At each end of a motor's stator, something must carry the wire round nine teeth and keep it off the steel. One shape should serve both ends: 40,000 a year.

Datum: shaft axis and stack face, mm.
- Teeth every 40 degrees from 0, each 6.5 wide, from 19.9 to 26.8 out. The slots between them, with mouths 2.4 wide, must stay open.
- Film liners, 0.25 thick, stand 3 proud along the teeth's sides and need backing.
- Each coil lies from 20.8 to 26.5 out and is 2.8 thick; its wire is 0.46 over the enamel. It must not slip inward or outward.
- Thin wedges are pushed lengthwise into the slots' mouths after winding. Beside each tooth they lie from 20.15 to 20.65 out and start 3.8 from its middle.
- Holes of 2 mm in the stack at radius 28.3, at 0, 120 and 240 degrees.
- Rotor 36.6 across; the housing round the winding is 60 wide at the stack and 59.2 at 11 high.
- Resin is baked over it, and the winding runs hot.

Hot windings and baked resin rule out common plastics. PPS with 40 % glass bears both and fills thin walls, so the former is moulded in it.

A ring 1.2 mm thick and 59 mm across lies on the stack, cut out at the slots. On each tooth stands a saddle 4.5 mm high. It backs the liner's 3 mm cuffs and turns the wire beyond them, over edges of 1.5 mm radius. The saddles are cored from below to walls of about 1.2 mm, so that they don't sink.

The coil then reaches 4.5 + 2.8 = 7.3 mm, and walls 8.5 mm high hold it on both sides. The outer wall is 14 mm wide. The inner one is only 11 mm, which leaves the slots' mouths open. It ends 19.9 mm out, short of the wedges, and only a step 6 mm wide runs on from it to the coil, so the wedges' way stays free.

Three tapered pegs, 1.6 mm thick and 2.5 mm long, set the angle. They are spaced evenly from a tooth's middle, so the same piece fits when turned over for the other end.

The part in CadQuery (millimetres):

```python
"""Coil former."""

from math import cos, radians, sin, tan
import cadquery as cq

TEETH, BORE_D, TOOTH_W, TIP_U, YOKE_U, SLOT_MOUTH, SLOT_R = 9, 37.5, 6.5, 19.9, 26.8, 2.4, 0.5
TOOTH_STEP = 360 / TEETH
LINER_T = 0.25
FORMER_D, FORMER_T, FORMER_WALL, FORMER_H, SADDLE_H, SADDLE_R = 59, 1.2, 1, 8.5, 4.5, 1.5
FORMER_INNER_W = 11
FORMER_OUTER_W = 14
PEG_R = 28.3
PEG_D = 1.6
PEG_L = 2.5
PEGS = 3
WIRE_OVER_ENAMEL = 0.459
TURNS_A_LAYER = 12
COIL_W = round(WIRE_OVER_ENAMEL * (TURNS_A_LAYER + 0.5), 1)
COIL_U = YOKE_U - LINER_T - 0.05 - COIL_W / 2


def slope(angle):
    return tan(radians(angle))


def polar(r, angle):
    return r * cos(radians(angle)), r * sin(radians(angle))


def turned(point, angle):
    c, s = polar(1, angle)
    return point[0] * c - point[1] * s, point[0] * s + point[1] * c


def about_z(body, angle):
    return body.rotate((0, 0, 0), (0, 0, 1), angle)


def slot_corners():
    """One side of a slot that lies along x: the corner under the tooth's tip, that at its root, and the middle of the bottom."""
    side = TOOTH_W / 2
    return [turned(p, -TOOTH_STEP / 2) for p in ((TIP_U, side), (YOKE_U, side), (YOKE_U, YOKE_U * slope(TOOTH_STEP / 2)))]


def slot_outline():
    """One slot along x as (x, y), from inside the bore."""
    tip, root, bottom = slot_corners()
    mouth = (TIP_U - SLOT_MOUTH / 2 * sin(radians(TOOTH_STEP / 2))) / cos(radians(TOOTH_STEP / 2))
    side = [(BORE_D / 2 - 2, -SLOT_MOUTH / 2), (mouth, -SLOT_MOUTH / 2), tip, root]
    return [*side, bottom, *[(x, -y) for x, y in reversed(side)]]


# every corner of the slot is rounded but those of its mouth
slot = (
    cq.Workplane("XY")
    .polyline(slot_outline())
    .close()
    .extrude(FORMER_T)
    .edges("|Z")
    .filter(lambda e: abs(abs(e.Center().y) - SLOT_MOUTH / 2) > 0.01)
    .fillet(SLOT_R)
)

former = cq.Workplane("XY").circle(FORMER_D / 2).circle(TIP_U - FORMER_WALL).extrude(FORMER_T)
for i in range(TEETH):
    former = former.cut(about_z(slot, (i + 0.5) * TOOTH_STEP))

# backs the liner's cuffs, and turns the wire beyond them
saddle_top = TOOTH_W / 2 - (SADDLE_H - FORMER_T) / slope(89)
saddle = (
    cq.Workplane("YZ", origin=(TIP_U - FORMER_WALL / 2, 0, 0))
    .polyline([(-TOOTH_W / 2, FORMER_T), (TOOTH_W / 2, FORMER_T), (saddle_top, SADDLE_H), (-saddle_top, SADDLE_H)])
    .close()
    .extrude(YOKE_U - TIP_U + FORMER_WALL)
    .edges("|X and >Z")
    .fillet(SADDLE_R)
)

# the walls that keep the wire on the tooth; the inner one leaves the wedge's way free
wall_u = TIP_U - FORMER_WALL + 0.01
wall_back = wall_u + FORMER_WALL - 0.04
rib_end = wall_u + COIL_U - COIL_W / 2 - TIP_U + FORMER_WALL
wall_y, rib_y = FORMER_INNER_W / 2, (TOOTH_W - 0.5) / 2
inner_wall = (
    cq.Workplane("XY", origin=(0, 0, FORMER_T))
    .polyline([
        (wall_u, -wall_y), (wall_back, -wall_y), (wall_back, -rib_y), (rib_end, -rib_y),
        (rib_end, rib_y), (wall_back, rib_y), (wall_back, wall_y), (wall_u, wall_y),
    ])
    .close()
    .extrude(FORMER_H - FORMER_T, taper=0.6)
)
outer_wall = (
    cq.Workplane("XY", origin=(YOKE_U + FORMER_WALL / 2 + 0.12, 0, FORMER_T))
    .rect(FORMER_WALL + 0.2, FORMER_OUTER_W)
    .extrude(FORMER_H - FORMER_T, taper=0.6)
)
tooth = saddle.union(inner_wall).union(outer_wall)

# the saddles are cored from below
core = (
    cq.Workplane("XY", origin=((TIP_U + YOKE_U) / 2 + 0.2, 0, 0))
    .placeSketch(
        cq.Sketch()
        .rect(YOKE_U - TIP_U - FORMER_WALL + 0.4, TOOTH_W - 2 * FORMER_T)
        .vertices()
        .fillet(0.8)
    )
    .extrude(SADDLE_H - FORMER_T, taper=5)
)

for i in range(TEETH):
    former = former.union(about_z(tooth, i * TOOTH_STEP)).cut(about_z(core, i * TOOTH_STEP))

peg = cq.Workplane(obj=cq.Solid.makeCone(PEG_D / 2 - 0.1, PEG_D / 2, PEG_L, cq.Vector(PEG_R, 0, -PEG_L)))
for i in range(PEGS):
    former = former.union(about_z(peg, i * 360 / PEGS))

result = former
```
